- Shuts the filler neck of a 10 L spray tank on a drone. It is opened at every refill, by hand in wet gloves.
- Datum: the neck's end face, z = 0, on its axis.
- Neck: outside thread 68 mm with 3 mm pitch, down to z = -15.5; a 71 mm flange with its top at z = -16.5.
- Seal: a flat ring 65 x 55 x 2 mm, pressed to 1.6 mm on the neck's end. It must stay in the cap when the cap is off.
- A bought two-way vent snaps into a 12 mm hole on the axis. Tank pressure stays within 30 mbar.
- The cap must not get lost in the field.
- Water-based crop chemicals, sun. 1,500 a year.

Pressure is no load here: 30 mbar on 65 mm lifts with 10 N. Grip, chemicals and cost decide. Spray liquids don't attack PP, and a UV-stabilised grade stands the sun, in which ordinary PP turns brittle. I mould the cap in that grade, with a plain bore. The thread is then cut on the lathe. At 1,500 a year that costs less than a mould with an unscrewing core.

The cap is 76 mm across and 20 mm high. About 11 mm of full thread gives over three turns on the neck, and a relief above it lets the tool run out. The relief is 68.4 mm across and runs right up to the underside of the top, so it houses the seal too. A 65 mm seal could only be held by its rim, in the moulded bore. The bite there is only 0.1 mm, less than the moulding and the seal vary, so some seals would drop out or stay behind on the neck. I therefore ask the seal's designer for a ring of 67.5 x 55 x 2 mm. It is bent to pass the thread, which is about 65 mm at its crests and then keeps it in. The lower edge stops 0.7 mm above the neck's flange, so the seal always touches first.

Twelve ribs round the side give a wet glove its hold. A thumb tab has a 3 mm eye for a lanyard. The eye alone doesn't keep the cap from getting lost, and neither tank nor neck has a place to tie a lanyard. So the cap comes with one, a 2 mm polyester cord 150 mm long from eye to eye, and I ask the tank's designer for an HDPE eye welded to the tank's top, 55 mm behind the neck's axis. Its foot may be 8 mm wide in the direction of the neck: the turning tab, with the cord round its end, reaches 46 mm and clears it by 5 mm. The knot lies on top of the tab, as only 3 mm is free below. Wound round the cap, the lanyard would stop it within the first turn, which takes about 260 mm. It must be lifted over the top once a turn, for which about 125 mm is enough. It can't be much longer: seen from above, the propellers' tips pass 238 mm from the tank's eye. A cap left off in flight reaches 231 mm on this lanyard, and would reach 281 mm on one of 200 mm. Four ribs stiffen the 2.6 mm top round the vent hole.

The model, in build123d, shows the cap without its lanyard:

```python
"""Tank cap."""

import math
from build123d import *

DRAFT = 1
FILLER_D = 68
NECK_PITCH = 3
CAP_D = 76
CAP_WALL = 2.6
CAP_H = 20
CAP_RIBS = 4
CAP_GRIPS = 12
CAP_TAB = 44
VENT_D = 12
CAP_RELIEF_D, CAP_RELIEF = FILLER_D + 0.4, 6.4  # room for the seal, and the thread's run-out


def turns(corners):
    """Each corner, anticlockwise, with the directions in which the outline comes and goes."""
    if sum(a[0] * b[1] - a[1] * b[0] for a, b in zip(corners, corners[1:] + corners[:1])) < 0:
        corners = corners[::-1]
    at = [Vector(x, y) for x, y, _ in corners]
    return [(p, (p - at[k - 1]).normalized(), (at[(k + 1) % len(at)] - p).normalized(), corners[k][2]) for k, p in enumerate(at)]


def outline(corners):
    """The face inside an outline."""
    arcs = []
    for p, come, go, r in turns(corners):
        run = r * math.tan(math.radians(come.get_angle(go)) / 2)
        arcs.append((p - come * run, p + (go - come).normalized() * (math.hypot(r, run) - r), p + go * run, r))
    edges = []
    for (a, mid, b, r), following in zip(arcs, arcs[1:] + arcs[:1]):
        edges += ([Edge.make_three_point_arc(a, mid, b)] if r else []) + [Edge.make_line(b, following[0])]
    return Face(Wire(edges))


def oblong(x0, x1, y0, y1, r=0):
    return outline([(x0, y0, r), (x1, y0, r), (x1, y1, r), (x0, y1, r)])


def discs(points, d):
    return [Pos(x, y) * Face(Wire.make_circle(d / 2)) for x, y in points]


def strips(lines, width):
    """A strip along each line, for ribs and webs."""
    out = []
    for a, b in lines:
        a, b = Vector(*a), Vector(*b)
        n = Vector(a.Y - b.Y, b.X - a.X).normalized() * (width / 2)
        out.append(outline([(p.X, p.Y, 0) for p in (a - n, b - n, b + n, a + n)]))
    return out


def polar(r, angles):
    return [(r * math.cos(math.radians(a)), r * math.sin(math.radians(a))) for a in angles]


def around(count, start=0):
    return [start + k * 360 / count for k in range(count)]


def pad(faces, z0, z1, draft=0, mode=Mode.ADD, plane=Plane.XY):
    """Extrudes from z0, where the faces are true to size, to z1; they narrow by the draft on the way."""
    faces, over = faces if isinstance(faces, list) else [faces], Rot(180 * (z1 < z0), 0, 0)
    prisms = [extrude(f if z1 > z0 else -f.mirror(Plane.XZ), amount=abs(z1 - z0), taper=draft, mode=Mode.PRIVATE) for f in faces]
    return add([plane.offset(z0).location * over * p.solid() for p in prisms], mode=mode)


def pocket(faces, z0, z1, draft=0, plane=Plane.XY):
    return pad(faces, z0, z1, draft, Mode.SUBTRACT, plane)


def level(part, z):
    """The edges that lie at that height."""
    return [e for e in part.edges() if abs(e.bounding_box().min.Z - z) < 0.01 and abs(e.bounding_box().max.Z - z) < 0.01]


ORIGIN = [(0, 0)]


def tank_cap_moulding():
    """z = 0 under its top, where the seal lies: 1.6 mm above the neck's end face when the cap is shut."""
    low = CAP_WALL - CAP_H
    with BuildPart() as cap:
        pad(discs(ORIGIN, CAP_D), low, CAP_WALL, DRAFT)
        fillet(level(cap.part, CAP_WALL), 2)
        pad(strips([(polar(CAP_D / 2 - 2, [a])[0], polar(CAP_D / 2 + 1.8, [a])[0]) for a in around(CAP_GRIPS, 15)], 3), low, -0.5, DRAFT)
        pad(strips([(polar(VENT_D, [a])[0], polar(CAP_D / 2 - 4, [a])[0]) for a in around(CAP_RIBS)], 2.2), CAP_WALL, CAP_WALL + 2, 5)
        pad(oblong(CAP_D / 2 - 2, CAP_TAB, -4.5, 4.5, 2), low, low + CAP_WALL)  # a thumb tab, with an eye for the lanyard
        pocket(discs([(CAP_TAB - 3, 0)], 3), low, low + CAP_WALL)
        pocket(discs(ORIGIN, FILLER_D - NECK_PITCH + 0.2), low, 0, 0.52)
        pocket(discs(ORIGIN, VENT_D), 0, CAP_WALL)
    return cap.part


with BuildPart() as cap:
    add(tank_cap_moulding())
    pocket(discs(ORIGIN, FILLER_D), 0, CAP_WALL - CAP_H)  # the thread, drawn at its roots; its crests keep the seal in
    pocket(discs(ORIGIN, CAP_RELIEF_D), 0, -CAP_RELIEF)

result = cap.part
```
